Motor electronics ride on the outside of a robot's legs, where hands, cords and loose leads can catch them. They need a cover.

- Circuit board: 104 × 44 × 1.6 mm, standing 8 mm above a carrier plate.
- Four M3 standoffs rise 18 mm from the board, at ±48 mm along and ±18 mm across from its middle; the cover screws onto them.
- Plugs stand up to 15 mm above the board. Leads enter at both ends.
- Users want to check the plugs without taking the cover off.
- The board warms up and needs air.
- Four a year, with no budget for moulds.

Being able to see the plugs asks for a clear material, and knocks ask for a tough one: polycarbonate, 1.5 mm thick. Four pieces do not pay for a mould, so each is milled flat with its holes, since a laser chars polycarbonate, and bent hot over a form along two lines, with a 3 mm inside radius.

The result is an open channel, 116 mm long and 54 mm wide inside. It stands 5 mm clear of the board on each side and 6 mm beyond it at each end, where the leads come in.

The walls are 22 mm deep. They reach 2.4 mm below the board's underside and so cover its edge. A gap of 5.6 mm to the carrier plate remains for air. The screw holes are 4 mm, since hot bending does not place them exactly.

CAD program (CadQuery, mm):

```python
"""Board guard. A clear channel over a drive board; its inside lies on z = 0."""

import cadquery as cq

CARRIER = (116, 52)
DRIVE_HOLES = [(u, v) for u in (-48, 48) for v in (-18, 18)]
GUARD_T, GUARD_W, GUARD_DEPTH, GUARD_BEND, GUARD_HOLE = 1.5, 54, 22, 3, 4


def bent_block(width, top, radius):
    """A block from the guard's lower edge up to top, its long upper edges rounded."""
    return (
        cq.Workplane("XY", origin=(0, 0, -GUARD_DEPTH))
        .box(CARRIER[0], width, GUARD_DEPTH + top, centered=(True, True, False))
        .edges("|X and >Z")
        .fillet(radius)
    )


t, r = GUARD_T, GUARD_BEND
guard = (
    bent_block(GUARD_W + 2 * t, t, r + t)
    .cut(bent_block(GUARD_W, 0, r))
    .faces(">Z")
    .workplane(origin=(0, 0, 0))
    .pushPoints(DRIVE_HOLES)
    .hole(GUARD_HOLE)
)

result = guard
```
